Cables for a robot arm rise through a steel pipe in its base. At each end of the pipe they need a smooth mouth to rub on.

The pipe's bore is Ø88, opened to Ø91 over the first 1.5 mm, and its outside is Ø99.94. The cables form a loose greased bundle 39 mm across. It twists by 185° each way and wanders sideways as it does, so leave at least 70 mm of free passage. The bundle bends away just outside the pipe and rubs there on three shifts a day.

The bush must stay put without screws. The pipe is pushed up through an Ø100 hole with both bushes already in place. 800 a year, two per robot.

Acetal slides well against greased cable braid and won't cut it. At 800 a year a mould doesn't pay, so the bush is turned from hollow bar.

A spigot of Ø88.1, 22 long, presses into the Ø88 bore. A lip 6 thick stops it against the pipe's end. The lip is Ø99, so it still passes the Ø100 hole.

The press alone wouldn't keep the bush in place. Across Ø88, acetal shrinks about 0.0086 mm more than steel for each kelvin, so the 0.1 mm of press is gone 12 K below the temperature at fitting, and sooner once the acetal has crept. The lower bush could then drop out. So the spigot has a snap bead of Ø89, from 18 to 20 mm behind the lip, with a sloped front and a square back. The bore squeezes it by 1.1% on its way in, and it springs out again into a groove. The pipe's designer is asked for this groove, Ø89.4 in the bore, from 17.8 to 20.3 mm from each end; without it the bead can't catch. Even 40 K colder, and with the 0.1 mm of press crept away, the bead is still Ø88.56, too large to slip back through the Ø88 bore. The bush can then turn in the pipe, but not leave it.

The throat is Ø80, which leaves a 4 mm wall. The outer mouth opens in three tapers from Ø80 to Ø96 over 11 mm, because the bundle bends there. The inner end opens to Ø85, which leaves only a 1.5 mm step for the braid inside the pipe.

The model, in FreeCAD:

```python
"""Pipe bush."""

import FreeCAD as App
import Part
from FreeCAD import Vector

EDGE = 0.5  # chamfer on turned edges
PIPE_BORE = 88
PIPE_LIP = 6
PIPE_BEAD = 89  # snaps into a groove in the pipe's bore


def revolved(profile, angle=360):
    """A profile of (radius, z) turned about z."""
    points = [Vector(r, 0, z) for r, z in profile]
    face = Part.Face(Part.makePolygon(points + points[:1]))
    return face.revolve(Vector(0, 0, 0), Vector(0, 0, 1), angle)


lip = 99 / 2
neck = (PIPE_BORE + 0.1) / 2

outside = [
    (lip - EDGE, 0),
    (lip, EDGE),
    (lip, PIPE_LIP - EDGE),
    (lip - EDGE, PIPE_LIP),
    (neck, PIPE_LIP),
    (neck, PIPE_LIP + 18),
    (PIPE_BEAD / 2, PIPE_LIP + 18),
    (neck, PIPE_LIP + 20),
    (neck, 28 - EDGE),
    (neck - EDGE, 28),
]
# a flared mouth for the harness
inside = [
    (96 / 2, 0),
    (88 / 2, 2),
    (83 / 2, 6),
    (80 / 2, 11),
    (80 / 2, 22),
    (85 / 2, 28),
]

result = revolved(outside + inside[::-1])
Part.show(result)
```
